Design the hand grip of a heavy floor grinder. Two people use it side by side to steady the machine while they tip it back, and it serves as a grip when the controls are worked by hand.

- It is carried by a console 190 mm wide, whose two 6 mm cheeks have 25.3 mm holes on one axis. The cheeks are put on after the grip is shaped, and are then welded to it.
- The control panel lies 45 mm from that axis. The cross grip must stand at least 150 mm off the panel's face.
- The cross grip is to be at least 500 mm wide.
- Beside the console a 16 mm mains cord hangs over it, on a straight length of 80 mm or more.
- Load: 400 N on one corner.
- Wet hands, slurry, daily washing. 200 a year.

Paint would soon wear off under wet hands and a dragging cord, so the grip is 304 stainless tube. The holes call for 25 mm, and a 3 mm wall takes the load. With 400 N at a corner, about 300 mm from the cheek, the stress is 120,000 / 1,022 = 117 MPa.

One tube forms the whole loop, with six bends of 45 mm radius, so a single bending tool does them all. From the console it runs straight out on both sides, with about 95 mm free for the cord. It then turns towards the panel side and closes in a cross grip about 610 mm wide overall.

The two ends stop 60 mm apart inside the console. Through that gap each cheek slips over its end.

The model, in CadQuery:

```python
"""Handlebar. The origin lies on the axis of the cheeks' holes, midway between the cheeks; the control panel faces -y, tilted 30 degrees toward -z."""

import math
import cadquery as cq

BAR_D, BAR_WALL, BAR_BEND = 25, 3, 45
BAR_HALF = [(30, 0, 0), (220, 0, 0), (286, -80, -133), (298, -205, -89)]
HANDLEBAR = BAR_HALF + [(-x, y, z) for x, y, z in reversed(BAR_HALF)]


def rounding(before, corner, after, radius):
    """Start, middle and end of the arc that rounds a corner."""
    u, v = (before - corner).normalized(), (after - corner).normalized()
    half = math.acos(max(-1, min(1, u.dot(v)))) / 2
    return (
        corner + u * (radius / math.tan(half)),
        corner + (u + v).normalized() * (radius / math.sin(half) - radius),
        corner + v * (radius / math.tan(half)),
    )


def bent_line(points, radius):
    """Straights and arcs through the points."""
    points = [cq.Vector(*p) for p in points]
    edges = []
    start = points[0]
    for before, corner, after in zip(points, points[1:], points[2:]):
        arc = rounding(before, corner, after, radius)
        edges.append(cq.Edge.makeLine(start, arc[0]))
        edges.append(cq.Edge.makeThreePointArc(*arc))
        start = arc[2]
    edges.append(cq.Edge.makeLine(start, points[-1]))
    return cq.Wire.assembleEdges(edges)


path = bent_line(HANDLEBAR, BAR_BEND)

result = (
    cq.Workplane("YZ", origin=HANDLEBAR[0])
    .circle(BAR_D / 2)
    .circle(BAR_D / 2 - BAR_WALL)
    .sweep(path, transition="transformed")
)
```
